Design the outer half of a 230 V switch box on a garden machine's handle. Datum: axis of the 19 mm handle tube; x up the tube, y square to it, z = 0 the joint with the other half, outward negative (mm).

- Tube: 6.4 holes at x -38 and 24.
- Box screws, 3.5: (-55, 143), (-16, 143), (-45, 31), (29, 24).
- Switch lever: ring about (0, 50), inside 31.6, outside 36.8, z -2 to -15. Its 20 wide arm swings from 20° to 4° from x and needs stops; the hand pulls 35 N.
- Button: 27 diameter, through the ring, outward; its shoulder, 31 diameter, stops at z -6.
- Return spring: 8 diameter, along x from -2.5 to -30 at y 25, z -11.4.
- Switch: 27.8 x 22 and 14 thick, centred on (-1.2, 91), long side at 20° to x, z 0 to -14; holes 3.1 at (-12.35, 89.19) and (12.04, 87.10).
- Cord: 7 thick, leaves toward -x at y 54 in a sleeve with a hexagonal neck, 11 across flats; clamp face at z 3, clamp screws at y 46 and 62, x -45.

Rain reaches the lever but must not reach live parts. 60,000 a year.

Live parts and a lever open to the rain share this half, so a partition divides it into two rooms. The switch fills the only window between them, with its roller on the lever's side. A rebate along the partition takes a tongue of the other half. Each room drains at its lowest corner, through 8 mm on the wet side and 2 mm on the dry side.

The material is flame-retardant PA6-GF30, injection moulded with 2.5 mm walls. The lid is 18 mm deep, which holds the lever's ring with 0.5 mm under it.

A round collar carries the ring, and the button passes through it. The slot for the arm ends where the swing ends, so its two ends are the stops. Two pegs enter the tube's holes and keep the box from turning or sliding. The notches for the tube need only pass the box's end walls, so the lower one ends at x -45 and the upper one starts at x 30, clear of both pegs. Notches that reached x -40 and x 20 would take the peg at x 24 off level with the tube, and leave only 0.2 mm beside the core of the one at x -38. Two more pegs locate the switch, a pocket holds the return spring, and two bosses with a saddle take the cord clamp. The thin wall between the tube and the lever's room runs from x -54 to x 39.5, which keeps both ends inside the box's rounded outer edge. From x -55 to x 40 it would poke out through that edge, by 0.8 mm at the lower end and 0.1 mm at the upper.

The part in FreeCAD (millimetres):

```python
"""Box lid."""

import FreeCAD as App
import Part
from FreeCAD import Vector
from math import cos, degrees, radians, sin, sqrt, tan

CLAMP_SPAN = 16
TUBE = 19
CORD = 7
BOX_WALL = 2.5
LID_H = 18
BOX_PEGS = (-38, 24)
BOX_OUTLINE = [(-55, 2, 4), (40, 2, 4), (43, 22, 12), (35, 62, 30), (1, 143, 8), (-13, 158, 8), (-57, 158, 8), (-75, 143, 8), (-57, 27, 20)]
BOX_SCREWS = [(-55, 143), (-16, 143), (-45, 31), (29, 24)]  # the third stands against the partition, outside the dry room and so out of the way to its drain
DRY_ROOM = [(-58.1, 34, 3), (-32, 34, 4), (-25.5, 39, 4), (-25.5, 66, 4), (-20.5, 75, 4), (22.9, 90.8, 3), *BOX_OUTLINE[4:8]]  # holds all that is live
SWITCH_PLAN = (-13.9, 13.9, -14, 8)
SWITCH_Z = (-3, 11)
BOX_DRAINS = [(8, 19.3), (2, 38.5)]
HUB_Y = 50
LEVER_ARM = 20
LEVER_W = 20
LEVER_SWING = 16
BUTTON_D = 27
SLEEVE_Y = 54
CAM_WAY = 110
RING_R = 18.4
BOX_CLAMP = (-45, SLEEVE_Y, 3)
RETURN_AT = (-2.5, 25, -11.4)
RETURN_L = 27.5
SLEEVE_NECK = 11
SIDES = (-1, 1)
SWITCH_HOLES = [(s * 11.1, -s * 5.15) for s in SIDES]


def slope(angle):
    return tan(radians(angle))


def polar(r, angle):
    return r * cos(radians(angle)), r * sin(radians(angle))


def rectangle(x0, x1, y0, y1):
    return [(x0, y0), (x1, y0), (x1, y1), (x0, y1)]


def outline(corners, z=0, grow=0):
    """The edges of a closed wire through corners (x, y) or (x, y, radius), moved outward by grow."""
    points = [Vector(c[0], c[1], z) for c in corners]
    way = 1 if sum(a.cross(b).z for a, b in zip(points, points[1:] + points[:1])) > 0 else -1
    bends = []
    for corner, before, p, after in zip(corners, points[-1:] + points[:-1], points, points[1:] + points[:1]):
        a, b = (p - before).normalize(), (after - p).normalize()
        p = p + Vector(a.y + b.y, -a.x - b.x, 0) * (way * grow / (1 + a.dot(b)))
        r = max(corner[2] + grow * way * (1 if a.cross(b).z > 0 else -1), 0.3) if corner[2:] and corner[2] else 0
        half_turn = a.getAngle(b) / 2
        reach = r * tan(half_turn)
        middle = p + (b - a).normalize() * (r / cos(half_turn) - r)
        bends.append((p - a * reach, middle, p + b * reach, r))
    edges = []
    for (start, middle, end, r), following in zip(bends, bends[1:] + bends[:1]):
        if r:
            edges.append(Part.Arc(start, middle, end).toShape())
        edges.append(Part.makeLine(end, following[0]))
    return edges


def face(edges):
    return Part.Face(Part.Wire(edges))


def polygon_face(points):
    return Part.Face(Part.makePolygon(points + points[:1]))


def corner_face(a, b):
    """The cone between two arcs about the same upright axis."""
    side = Part.makeLine(a.Vertexes[0].Point, b.Vertexes[0].Point)
    return side.revolve(a.Curve.Center, a.Curve.Axis, degrees(a.LastParameter - a.FirstParameter))


def between(low, high):
    """The solid between two outlines of the same corners."""
    sides = []
    for a, b in zip(low, high):
        if isinstance(a.Curve, Part.Circle):
            sides.append(corner_face(a, b))
        else:
            (a0, a1), (b0, b1) = [[v.Point for v in edge.Vertexes] for edge in (a, b)]
            sides.append(polygon_face([a0, a1, b1, b0]))
    return Part.Solid(Part.Shell([face(low), face(high), *sides]))


def prism(corners, z0, z1, draft=0, grow=0, at=None):
    """An outline drawn from z0 to z1, narrowing that way by draft; it has its own size at z0, or at the height at."""
    at, way = z0 if at is None else at, 1 if z1 > z0 else -1
    low, high = [outline(corners, z, grow - way * (z - at) * slope(draft)) for z in (z0, z1)]
    if draft:
        return between(low, high)
    return face(low).extrude(Vector(0, 0, z1 - z0))


def post(d, z0, z1, draft, at=(0, 0)):
    """A round post of diameter d at z0, narrowing toward z1 by draft."""
    x, y = at
    r0 = d / 2
    r1 = r0 - abs(z1 - z0) * slope(draft)
    section = polygon_face([Vector(x, y, z0), Vector(x, y + r0, z0), Vector(x, y + r1, z1), Vector(x, y, z1)])
    return section.revolve(Vector(x, y, 0), Vector(0, 0, 1), 360)


def pilot(screw, mouth, floor, at=(0, 0)):
    """A cored hole for a tapping screw."""
    return post(0.82 * screw, mouth, floor, 0.6, at)


HUB = Vector(0, HUB_Y, 0)
SWITCH = App.Placement(HUB, App.Rotation(Vector(0, 0, 1), CAM_WAY + 90)) * App.Placement(Vector(-12.9, -RING_R - 17.5, -11), App.Rotation())


def clamp_seat(floor):
    """Two bosses with a saddle between, under a cord clamp whose face is z = 0."""
    seat = prism(rectangle(-1, 1, -CLAMP_SPAN / 2, CLAMP_SPAN / 2), 1 - CORD, floor, -0.5)
    for s in SIDES:
        seat = seat.fuse(post(7, 0, floor, -0.5, (0, s * CLAMP_SPAN / 2)))
        seat = seat.cut(pilot(3.5, 0, floor + 1, (0, s * CLAMP_SPAN / 2)))
    return seat


PEG_SIZE = 6


def box_body(w):
    block = prism(BOX_OUTLINE, w, w - LID_H, 3, -w)
    bottom = min(block.Faces, key=lambda f: f.CenterOfMass.z)
    block = block.makeFillet(3 - w, bottom.Edges)
    profile = outline([(-59 + w, 0), (-58 + w, 15 - w, 3 - w), (44 - w, 15 - w, 3 - w), (45 - w, 0)])
    barrel = face(profile).revolve(Vector(0, 0, 0), Vector(1, 0, 0), 360)
    room = Part.makeBox(200, 230, 40 + w, Vector(-100, -30, -40))
    return block.fuse(barrel).common(room)


def box_notches():
    """Where the tube and the cord's sleeve pass between the halves, and a drain at the lowest corner of each room."""
    along = Vector(1, 0, 0)
    tubes = [Part.makeCylinder((TUBE + 0.15) / 2, x1 - x0, Vector(x0, 0, 0), along) for x0, x1 in ((-70, -45), (30, 60))]  # through the end walls, short of the pegs
    hexagon = [polar((SLEEVE_NECK + 0.1) / sqrt(3), 60 * i) for i in range(6)]
    sleeve = polygon_face([Vector(-70, SLEEVE_Y + y, z) for y, z in hexagon]).extrude(along * 15)
    drains = [Part.makeCylinder(d / 2, 10, Vector(-62, y, 0), along) for d, y in BOX_DRAINS]
    return [*tubes, sleeve, *drains]


def rebate():
    return prism(DRY_ROOM, 0, -2.7, 1, -1.1)


def switch_window():
    """The switch fills it, with its roller on the wet side and its tabs on the dry."""
    return prism(rectangle(*SWITCH_PLAN), *SWITCH_Z, -0.6, 0.05).transformed(SWITCH.toMatrix())


def lever_slot():
    """Its two ends are the lever's stops."""
    ends = ((22, LEVER_ARM, 1), (55, LEVER_ARM, 1), (55, LEVER_ARM - LEVER_SWING, -1), (22, LEVER_ARM - LEVER_SWING, -1))
    corners = []
    for r, way, s in ends:
        (x, y), (dx, dy) = polar(r, way), polar(LEVER_W / 2 + 0.05, way + 90 * s)
        corners.append((x + dx, y + dy))
    return prism(corners, 1, BOX_WALL - LID_H, 2, at=-2).translated(HUB)


def box_half():
    floor = 1 - LID_H
    half = box_body(0).cut(box_body(BOX_WALL))
    half = half.fuse(prism(rectangle(-54, 39.5, 13, 14.4), 0, floor, -0.5))  # keeps water from the tube; its ends stay inside the rounded outer edge
    partition = prism(DRY_ROOM, 0, floor, -0.5).common(box_body(1))
    partition = partition.cut(prism(DRY_ROOM, 0, floor, 0.6, 0.1 - BOX_WALL))
    half = half.fuse(partition)  # parts the live room from the lever's, which is open to the rain
    for x in BOX_PEGS:
        for d, z in ((7.6, 9.8), (PEG_SIZE + 0.15, 7)):  # pegs for the tube's holes
            half = half.fuse(post(d, -13.5, -z, 0.6, (x, 0)))
    for notch in box_notches():
        half = half.cut(notch)
    for x in BOX_PEGS:
        half = half.cut(post(3.6, -7, -12.8, 1, (x, 0)))
    return half


floor, (x, y) = BOX_WALL - LID_H, RETURN_AT[:2]
marks = [[(-13, 70), (-33, 102), (-39, 136), (-59, 118), (-34, 101), (-14, 69)], [(17, 26), (1, 26), (11, 8)], [(-1, 8), (-10, 26), (-18, 8)], [(-23, 26), (-41, 26), (-31, 8)]]

lid = box_half().cut(rebate()).cut(switch_window())

collar_section = [(0, -LID_H - 2), (16.5, -LID_H - 2), (18, -LID_H), (15.75, floor), (15.6, -6), (0, -6)]
collar = polygon_face([Vector(r, HUB_Y, z) for r, z in collar_section]).revolve(HUB, Vector(0, 0, 1), 360)
lid = lid.fuse(collar).fuse(clamp_seat(floor - BOX_CLAMP[2] - 1).translated(Vector(*BOX_CLAMP)))

for at in BOX_SCREWS:
    lid = lid.fuse(post(7, 0, floor - 1, -0.5, at))

# pegs for the switch
for at in SWITCH_HOLES:
    for d, z, draft in ((6, -5.5, -1), (3, 7, 0.6)):
        lid = lid.fuse(post(d, SWITCH_Z[0], z, draft, at).transformed(SWITCH.toMatrix()))

# pocket of the return spring
pocket = prism(rectangle(x - RETURN_L - 1.6, -14, y - 6, y + 6), -7, floor - 1, -0.5).cut(
    prism(rectangle(x - RETURN_L, 0, y - 4.4, y + 4.4), -7, floor, 0.6, at=floor)
)
lid = lid.fuse(pocket)

for at in BOX_SCREWS:
    lid = lid.cut(pilot(3.5, 0, floor, at))

lid = lid.cut(post(BUTTON_D + 0.5, -6, -22, 0.5, (0, HUB_Y))).cut(lever_slot())

for mark in marks:
    lid = lid.cut(prism(mark, -LID_H - 1, -LID_H + 0.4))

result = lid.removeSplitter()
Part.show(result)
```
